- Joins the two levers of pruning shears and lets one swing 40 degrees on it.
- Along its axis, from the hard flange face that its head bears on:
  - 0 to 8.4 mm: steel bush, 8.00 mm bore, on the moving lever
  - 9.0 to 16.2 mm: fixed lever, 8.0 mm bore
  - 16.2 to 18.2 mm: steel plate, 8.1 mm hole with two flats 6.25 mm apart, which must stop the bolt from turning
  - 18.2 to 26.2 mm: nut with 20 locking teeth, thread M6 × 0.5 from 20 mm on, with an 8.4 mm relief before it
- The head sits in a 15.5 mm recess, 0.8 mm deep, on the side that users' hands and pouches rub.
- Side load 2.9 kN between the levers.
- Rain and grit; 50,000 a year.

The load shears the bolt between the levers: 2,900 N over a 7.95 mm journal is 58 MPa on average. The journal is sized more by wear than by strength, and has 0.05 mm of clearance in the bush.

Cold heading in 23MnB4 bolt steel forms the head and the flats without cutting, and the thread is rolled. After hardening, the journal and the face under the head are ground, since both rub; the bolt is then zinc plated. The corner between them has a 0.3 mm radius, since no grinding wheel can leave it sharp. The edge of a plain bore would ride on that radius and hold the head 0.18 mm off the flange, so the bush's designer is asked for a 0.5 mm chamfer on the bore at the flange face.

The flats are 6.1 mm apart and end 0.5 mm below the plate's outer face, so the nut clamps the plate and not the bolt's shoulder. The thread starts 0.5 mm above the plate, inside the nut's relief, which leaves room for its run-out.

The head is 15 mm across, to spread its pull over the flange. It is 3.2 mm high and domed, so it does not catch on cloth.

The model, in FreeCAD:

```python
"""Pivot bolt. z = 0 is the cutting plane between the levers, 8.7 mm from the flange face towards the nut."""

import math

import FreeCAD as App
import Part
from FreeCAD import Vector

HALF = 7.5  # cutting plane to either face of the handles
SHEET = 2  # plate
END_PLAY = 0.01  # under the bolt's head, left by the nut
NUT_Z = HALF + SHEET
BORE, JOURNAL = 8, 7.95
FLANGE_T = 1.2
BOLT_HEAD_D, BOLT_HEAD_H = 15, 3.2
BOLT_HEAD_Z = -HALF - FLANGE_T - END_PLAY
FLATS = 6.1
FLATS_FROM = HALF - 1
FLATS_TO = NUT_Z - 0.5
M6, M6_PITCH = 6, 0.5  # fine, so that a tooth of the nut sets the pivot by 0.025
M6_BLANK, THREAD_FROM = M6 - 0.65 * M6_PITCH, FLATS_TO + 2 * M6_PITCH
CUP_D, CUP_DEPTH = 3.6, 0.5  # the hollow in the bolt's end
NUT_H = 8
EDGE_R, RIM_R = 0.3, 0.5

crown, tip = BOLT_HEAD_Z - BOLT_HEAD_H, NUT_Z + NUT_H


def point(radius, z):
    return Vector(radius, 0, z)


def round_corner(centre, radius, start, end):
    """The short arc from start to end."""
    towards = (start - centre) + (end - centre)
    towards.normalize()
    return Part.Arc(start, centre + towards * radius, end).toShape()


journal_centre = point(JOURNAL / 2 - EDGE_R, FLATS_TO - EDGE_R)
journal_start = point(JOURNAL / 2 - EDGE_R, FLATS_TO)
journal_end = point(JOURNAL / 2, FLATS_TO - EDGE_R)

head_centre = point(BOLT_HEAD_D / 2 - EDGE_R, BOLT_HEAD_Z - EDGE_R)
head_start = point(BOLT_HEAD_D / 2 - EDGE_R, BOLT_HEAD_Z)
head_end = point(BOLT_HEAD_D / 2, BOLT_HEAD_Z - EDGE_R)

# The rim's rounding touches the head's side and the inside of the dome.
dome_mid, dome_end = point(5, crown + 0.8), point(2, crown)
dome = Part.Arc(point(BOLT_HEAD_D / 2, BOLT_HEAD_Z - 1), dome_mid, dome_end).toShape().Curve
dome_centre, dome_r = dome.Center, dome.Radius
rim_x = BOLT_HEAD_D / 2 - RIM_R
rim_z = dome_centre.z - math.sqrt((dome_r - RIM_R) ** 2 - (rim_x - dome_centre.x) ** 2)
rim_centre = point(rim_x, rim_z)
rim_start = point(BOLT_HEAD_D / 2, rim_z)
rim_end = dome_centre + (rim_centre - dome_centre) * (dome_r / (dome_r - RIM_R))

# An outline of (radius, z), revolved about z.
shank = Part.makePolygon([
    point(0, crown),
    point(0, tip - CUP_DEPTH),
    point(CUP_D / 2, tip),
    point(M6 / 2 - 0.4, tip),
    point(M6 / 2, tip - 0.4),
    point(M6 / 2, THREAD_FROM),
    point(M6_BLANK / 2, THREAD_FROM - 0.2),
    point(M6_BLANK / 2, FLATS_TO),
    journal_start,
])
journal = Part.makePolygon([journal_end, point(JOURNAL / 2, BOLT_HEAD_Z), head_start])

bolt_outline = Part.Wire(
    shank.Edges
    + [round_corner(journal_centre, EDGE_R, journal_start, journal_end)]
    + journal.Edges
    + [
        round_corner(head_centre, EDGE_R, head_start, head_end),
        Part.LineSegment(head_end, rim_start).toShape(),
        round_corner(rim_centre, RIM_R, rim_start, rim_end),
        Part.Arc(rim_end, dome_mid, dome_end).toShape(),
        Part.LineSegment(dome_end, point(0, crown)).toShape(),
    ]
)

bolt = Part.Face(bolt_outline).revolve(Vector(0, 0, 0), Vector(0, 0, 1), 360)

flats = [
    Part.makeBox(2 * BORE, BORE, NUT_H, Vector(-BORE, y, FLATS_FROM))
    for y in (FLATS / 2, -FLATS / 2 - BORE)
]

result = bolt.cut(flats).removeSplitter()
Part.show(result)
```
